The outer half of a climbing arm's belt runs on this pulley, which turns freely on the arm's hub. Stations run outward from the bearing's inner face.

- Belt: T10, 72 teeth round this pulley; its outer edge is at 13, and the flank of its guide rib at -2.
- Bearing 6812: 60 x 78 x 10, from 0 to 10. The hub's shoulder behind it is 65 across.
- A still cap, 86 across, lies from 10.4 to 11.9.
- Load: 930 N radially in a hard landing.
- With the pulley fitted, a 5 mm hex key must reach screws behind it on a 106 mm circle.
- Water, coal mud, 0 to 40 °C; assembled at 20 °C.
- Low mass, no static charge, no moulds; 80 a year.

Antistatic acetal keeps its size in water, so the tooth pitch stays true, and it turns and mills without a mould. The landing load on the bearing seat is 930 / (78 × 7.3) = 1.6 MPa, which it bears easily.

The disc is 14.5 wide, from 0.5 mm clear of the guide rib to the belt's edge. The bearing is pressed in by 0.08 against a lip bored 72, which clears the hub's shoulder. In 20 K the seat outgrows the steel by about 0.15 mm and the press is lost, so a groove in the seat holds an O-ring that still grips. An 88 mm recess clears the cap.

Eight 48 mm pockets, 9.5 deep, lighten it from the inner side and leave a 5 mm outer wall. One has a 7 mm hole on the screws' circle; turning the pulley brings it over each screw.

CAD program (FreeCAD, mm):

```python
"""Idle pulley. z = 0 is its inner face, at the brief's station -1.5, and z points outward.

The stations in the code are counted from elsewhere: there the bearing's inner face is at 296.
"""

import FreeCAD as App
import Part
from FreeCAD import Vector
from math import cos, pi, radians, sin


def polar(radius, angle):
    return radius * cos(radians(angle)), radius * sin(radians(angle))


PLASTIC_PRESS = 0.08
T10 = dict(pitch=10, under=0.93, gap=(6.6, 3.8, 3.4), corner=1.6)  # DIN 7721; gap: root, tip, depth
ROOT_TEETH = 72
ROOT_R = ROOT_TEETH * T10["pitch"] / (2 * pi)
HOUSING_PCD = 106
ROOT_AT = 271
PULLEY_W = 14.5
LIGHTENING = (48, 142, 8)  # holes: diameter, circle, count
BELT_W = 38
OUTER_AT = ROOT_AT + BELT_W - PULLEY_W
OUTER_END = OUTER_AT + PULLEY_W
ROOT_D = 2 * (ROOT_R - T10["under"])
HUB_BEARING_AT = 296
EDGE = 0.5  # lead-in chamfer at every edge but those of grooves
IDLE_POCKET, KEY_HOLE_D = 9.5, 7  # its pockets lie on the inner side; a key reaches the housing's screws through one of them


def half_section(points):
    """Face in the XZ plane from (radius, station)."""
    corners = [Vector(r, 0, station - OUTER_AT) for r, station in points]
    return Part.Face(Part.makePolygon(corners + corners[:1]))


def pulley_gap(belt, teeth):
    """Corners of the gap at +x of a toothed pulley, from outside the rim round to outside it."""
    rim, (mouth, floor, depth) = teeth * belt["pitch"] / (2 * pi) - belt["under"], belt["gap"]
    inner = Vector(rim - depth, floor / 2, 0)
    outer = Vector(rim + depth, mouth - floor / 2, 0)
    outer = (inner + outer * 1.5) * (1 / 2.5)
    return [outer, inner, Vector(inner.x, -inner.y, 0), Vector(outer.x, -outer.y, 0)]


def pulley_gaps(belt, teeth):
    corners = pulley_gap(belt, teeth)
    gap = Part.Face(Part.makePolygon(corners + corners[:1])).extrude(Vector(0, 0, PULLEY_W))
    floor_edges = [e for e in gap.Edges
                   if abs(e.CenterOfMass.z - PULLEY_W / 2) < 0.01 and abs(e.CenterOfMass.x - corners[1].x) < 0.01]
    # the two upright edges at the floor of the gap; the floor's own edges lie at its ends
    gap = gap.makeFillet(belt["corner"], floor_edges)
    return [gap.rotated(Vector(0, 0, 0), Vector(0, 0, 1), k * 360 / teeth) for k in range(teeth)]


def lightening():
    d, circle, count = LIGHTENING
    return [Part.makeCylinder(d / 2, IDLE_POCKET, Vector(*polar(circle / 2, (k + 0.5) * 360 / count), 0))
            for k in range(count)]


KEY_HOLE_AT = polar(HOUSING_PCD / 2, 180 / LIGHTENING[2])

rim_r = ROOT_D / 2
bore_r = 72 / 2
seat_r = (78 - PLASTIC_PRESS) / 2
groove_r = 81 / 2
mouth_r = 88 / 2

section = half_section([
    # outside
    (rim_r - EDGE, OUTER_AT),
    (rim_r, OUTER_AT + EDGE),
    (rim_r, OUTER_END - EDGE),
    (rim_r - EDGE, OUTER_END),
    # inside
    (mouth_r + EDGE, OUTER_END),
    (mouth_r, OUTER_END - EDGE),
    (mouth_r, 306),
    (seat_r + EDGE, 306),
    (seat_r, 306 - EDGE),
    (seat_r, 302.3),
    (groove_r, 302.3),
    (groove_r, 299.6),
    (seat_r, 299.6),
    (seat_r, HUB_BEARING_AT),
    (bore_r + EDGE, HUB_BEARING_AT),
    (bore_r, HUB_BEARING_AT - EDGE),
    (bore_r, OUTER_AT + EDGE),
    (bore_r + EDGE, OUTER_AT),
])

pulley = section.revolve(Vector(0, 0, 0), Vector(0, 0, 1), 360)
pulley = pulley.cut(pulley_gaps(T10, ROOT_TEETH))
pulley = pulley.cut(lightening())
pulley = pulley.cut(Part.makeCylinder(KEY_HOLE_D / 2, PULLEY_W + 2, Vector(*KEY_HOLE_AT, -1)))

result = pulley
Part.show(result)
```
